A 40 A solar connector needs its pin: the part that is crimped to the cable, locks in the housing and enters the mating socket. Datum: the housing shoulder that stops it going forward.
- Ahead: a 4.0 mm pin with its tip at 11.1 mm, through a guide hole of 4.2. It slides between thin spring leaves and must not snag them.
- The stop shoulder is a ring, 4.3 mm inside and 5.4 outside. Behind it the bore widens to 5.8 at 1.5 mm.
- Behind: a clip with four spring tongues, tips 1.5 mm back and 4.7 mm between opposite tips, in a 5.6 mm square. The part goes in from the rear at no set angle.
- Cable: 6 mm² tinned strands, 3.2 mm loose, stripped 7.5 mm; its seal begins 18.7 mm back.
- Air to 85 °C; 800,000 a year.

Turning this from bar would waste much of the copper as chips, so I cold-head it in ETP copper, then tumble and tin it.

The pin is solid, 4.0 mm or 12.6 mm², so 40 A is only 3.2 A/mm². Its point is rounded R0.8 to lift the spring leaves gently. The body behind is 5.3 mm, and the step between the two is the forward stop.

Backwards, the tongues hold it. A groove 4.5 mm across and 2.6 long is rolled all round, so the angle doesn't matter. Its front shoulder lies 1.2 mm behind the stop, 0.3 ahead of the tongue tips: enough play for them to drop in.

The barrel is struck hollow, 3.5 mm inside, without a seam. Its bell mouth gathers the strands. A 5 mm long crimp to a 4.5 mm hexagon takes the conductor from 5.9 to 4.9 mm².

CAD program (CadQuery, mm):

```python
"""Pin contact, drawn as crimped. z runs forward to the tip; the housing shoulder that stops it, the brief's datum, is at z = 12.2."""

from math import pi, sqrt
import cadquery as cq

LEAD_IN = 0.4
PLAY = 0.1
CRIMPED_D = 2.5  # every crimp takes 17% off the copper's section
CONTACT_D, BARREL_BORE, BARREL_FROM, BARREL_TO = 5.3, 3.5, -1.5, 6
CRIMP_FROM, CRIMP_TO, CRIMP_RAMP = -0.2, 4.8, 0.6
CRIMP_AF = sqrt(pi * (CONTACT_D**2 - BARREL_BORE**2 + CRIMPED_D**2) / sqrt(12))  # the hexagon that barrel and strands fill
CATCH_D, CATCH_FROM, CATCH_TO = 4.5, 8.4, 11
PIN_D, PIN_STOP, STOP_R, PIN_TIP, POINT_R = 4.0, 12.2, 0.2, 23.3, 0.8  # the point lies over 13 behind the housing's front face
BELL_MOUTH = [(BARREL_BORE + 2 * LEAD_IN, BARREL_FROM), (BARREL_BORE, BARREL_FROM + LEAD_IN)]
CATCH = [(CONTACT_D, CATCH_FROM), (CATCH_D, CATCH_FROM), (CATCH_D, CATCH_TO), (CONTACT_D, CATCH_TO)]


def turned(points):
    """Revolves an outline about z; a point is (diameter, z)."""
    outline = cq.Workplane("XZ").polyline([(d / 2, z) for d, z in points]).close()
    return outline.revolve(360, (0, 0), (0, 1))


def crimped(d):
    """The outline of a bore or conductor of that diameter, through a contact's crimp."""
    return [(d, CRIMP_FROM - CRIMP_RAMP), (CRIMPED_D, CRIMP_FROM), (CRIMPED_D, CRIMP_TO), (d, CRIMP_TO + CRIMP_RAMP)]


front = [(CONTACT_D, PIN_STOP), (PIN_D, PIN_STOP), (PIN_D, PIN_TIP), (0, PIN_TIP)]

waist = CRIMP_AF - PLAY
body = turned([(0, BARREL_FROM), (CONTACT_D, BARREL_FROM), (CONTACT_D, CRIMP_FROM - CRIMP_RAMP), (waist, CRIMP_FROM),
               (waist, CRIMP_TO), (CONTACT_D, CRIMP_TO + CRIMP_RAMP), *CATCH, *front])
body = body.faces(">Z").edges().fillet(POINT_R)
body = (
    body.faces(cq.selectors.NearestToPointSelector((0, 0, PIN_STOP)))
    .edges(cq.selectors.RadiusNthSelector(-1))
    .fillet(STOP_R)
)

hexagon = (
    cq.Workplane("XY", origin=(0, 0, BARREL_FROM))
    .polygon(6, CRIMP_AF * 2 / sqrt(3))
    .extrude(BARREL_TO - BARREL_FROM)
)
bore = turned([(0, BARREL_FROM), *BELL_MOUTH, *crimped(BARREL_BORE), (BARREL_BORE, BARREL_TO), (0, BARREL_TO)])

result = body.union(hexagon).cut(bore)
```
